Four leaning wheels press the soil shut beside the seedlings that a machine has just planted. Each wheel needs a fixed axle. Axial sizes in mm from the wheel's middle, outward positive.
- The wheel is 380 across and 50 wide. Its hub holds two bearings, 15 × 35 × 11, with outer faces at -26 and 34.
- The axle is joined to the flat side of an upright steel plate. Its axis slopes 12° down and outward, and meets the plate 80.8 from the wheel's middle.
- Wheel and bearings slide on from outside and must come off for service.
- Worst load: 600 N straight up, anywhere across the tread.
- Works in wet soil.
- Annual need: 600.

Because of the lean, the tread touches the ground well inboard of the wheel's middle. With 600 N at the tread's inner edge, the load acts about 44 mm from the middle of the inner bearing: 26.4 N m on a 15 mm section of 331 mm³, or 80 MPa. Mild steel S235 yields at nearly three times that, and it welds well to the plate.

The piece is turned from 20 mm bar. The full diameter runs from the root to -26, where its shoulder stops the inner bearing. From there a 14.99 mm journal lets both bearings slide on by hand. A groove 14.3 mm in diameter, just beyond 34, takes a standard circlip, so the wheel comes off with one pair of pliers.

The root is cut 12° off square. It then lies flat on the upright plate, and the cut itself sets the 12° for welding. It does not set which way the axle leans, for the round bar can still turn on the plate: the bar's longest side must be held straight up while it is tacked.

The part in build123d (millimetres):

```python
"""Stub axle."""

import math
from build123d import *

def polar(p, r, angle):
    return (p[0] + r * math.cos(math.radians(angle)), p[1] + r * math.sin(math.radians(angle)))


PRESS_LEAN = 12
PRESS_OFF = 82
PRESS_HUB_IN = -26
PRESS_HUB_OUT = 34
CRADLE_T = 6
STUB_D = 14.99  # g6: the 6202 bearings are tight in the hubs, which turn, and slide on
STUB_ROOT = -(PRESS_OFF - CRADLE_T / 2) / math.cos(math.radians(PRESS_LEAN))


def turned(*section, mode=Mode.ADD):
    """Revolves a section, given as (diameter, z), about z."""
    revolve(Face(Wire.make_polygon([(d / 2, 0, z) for d, z in section])), Axis.Z, mode=mode)


low, high = PRESS_HUB_IN, PRESS_HUB_OUT
with BuildPart() as stub:
    turned((0, STUB_ROOT - 5), (20, STUB_ROOT - 5), (20, low), (STUB_D, low), (STUB_D, high + 0.05), (14.3, high + 0.05), (14.3, high + 1.15), (14.96, high + 1.15), (14.96, high + 3.5), (14, high + 4), (0, high + 4))
    split(bisect_by=Plane((0, 0, STUB_ROOT), z_dir=(0, *polar((0, 0), 1, 90 - PRESS_LEAN))))

result = stub.part
```
